Customers clamp their work to this part: the rotating table of a benchtop welding positioner, 330 mm across its face. They use M12 bolts at varying radii, or a chuck with three bolts 120 degrees apart.

It sits on a spindle flange 96 mm across. From that face a 29.98 mm spigot rises 45 mm, and four M10 screws on a 70 mm circle come up 18.5 mm from below. Fixed brush parts beside the spindle stand up to 6 mm above the flange's face. Nuts and bolt ends under the table need 25 mm above those parts. They need as much above the frame's two uprights, which stand 80 mm to one side of the spindle's axis and 130 mm to the other. With the table tilted fully back, 45 degrees, the uprights reach 14.2 mm above the plane of the flange's face.

It carries 363 kg level, possibly all on the rim and centred up to 50 mm off the axis, or 125 kg vertical. Welding current of 300 A passes through it to the flange. Expect spatter, hammering and chipping. 400 a year; patterns are fine, metal dies are not.

Thick plate, a hub and 400 a year suit sand-cast iron: one simple pattern gives plate and hub together, and iron shrugs off spatter and knocks. The face, bore, slots and seat are machined, then oiled. Paint would block the current.

The hub is 40 mm high, to lift nuts and bolt ends over the uprights (14.2 + 25 = 39.2). The 6 mm of brush parts plus 25 mm for nuts would ask for only 31 mm. That is too low for the uprights: with the table tilted fully back it would leave 16.8 mm above them, 8.2 mm short, and a long bolt end would strike them as the table turns. The hub is 100 mm across, to cover the flange, with 1.5 degrees of draft and a 3 mm fillet at its root.

The plate is 16 mm thick. With 3.56 kN round the rim, the section at the slots' inner ends has 287 mm of metal and sees about 31 N/mm², or 50 with the load 50 mm off centre. Cast iron bears that.

Six radial slots, 14 mm wide, run from 52 to 149 mm radius. They take M12 bolts, and every second slot suits the chuck. A 16 mm rim stays whole outside them. The 30 mm bore and four M10 holes go right through.

CAD program (build123d, mm):

```python
"""Table. The face is z = 0."""

import math
from build123d import *

TABLE_D, TABLE_T, TABLE_HUB_D, TABLE_HUB_H, TABLE_BORE, TABLE_EDGE = 330, 16, 100, 40, 30, 0.8  # the hub lifts the bolts' nuts over the uprights at full back tilt
SLOTS, SLOT_W, SLOT_FROM, SLOT_TO = 6, 14, 59, 142  # for M12 bolts; every second slot takes a three-bolt chuck
TABLE_DRAFT, TABLE_FILLET = 1.5, 3  # of the hub
TABLE_SCREW, TABLE_SCREW_R, TABLE_SCREWS, TABLE_COUNTERSINK = 10, 35, 4, 12


def polar(radius, degrees):
    return radius * math.cos(math.radians(degrees)), radius * math.sin(math.radians(degrees))


def ring_of(radius, count, start=0):
    return [polar(radius, start + 360 * k / count) for k in range(count)]


TABLE_HOLES = ring_of(TABLE_SCREW_R, TABLE_SCREWS)


def rounded(corners):
    """A flat outline from (x, y, radius) corners."""
    with BuildSketch() as outline:
        Polygon(*[(x, y) for x, y, _ in corners], align=None)
        for x, y, radius in corners:
            if radius:
                fillet(outline.vertices().sort_by_distance((x, y, 0))[0], radius)
    return outline.sketch


with BuildPart() as table:
    with BuildSketch(Plane.XZ):
        hub_root = TABLE_HUB_D / 2 + TABLE_HUB_H * math.tan(math.radians(TABLE_DRAFT))
        add(rounded([(0, -TABLE_T - TABLE_HUB_H, 0), (TABLE_HUB_D / 2, -TABLE_T - TABLE_HUB_H, 0), (hub_root, -TABLE_T, TABLE_FILLET), (TABLE_D / 2, -TABLE_T, 0), (TABLE_D / 2, 0, 0), (0, 0, 0)]))
    revolve(axis=Axis.Z)
    Hole(TABLE_BORE / 2)
    chamfer(table.faces().sort_by(Axis.Z)[-1].edges() + table.faces().sort_by(Axis.Z)[0].inner_wires().edges(), TABLE_EDGE)
    with Locations(*TABLE_HOLES):
        CounterSinkHole(TABLE_SCREW / 2, TABLE_COUNTERSINK / 2, counter_sink_angle=90)
    with BuildSketch():
        with PolarLocations((SLOT_FROM + SLOT_TO) / 2, SLOTS):
            SlotCenterToCenter(SLOT_TO - SLOT_FROM, SLOT_W)
    extrude(amount=-TABLE_T - TABLE_FILLET, mode=Mode.SUBTRACT)

result = table.part
```
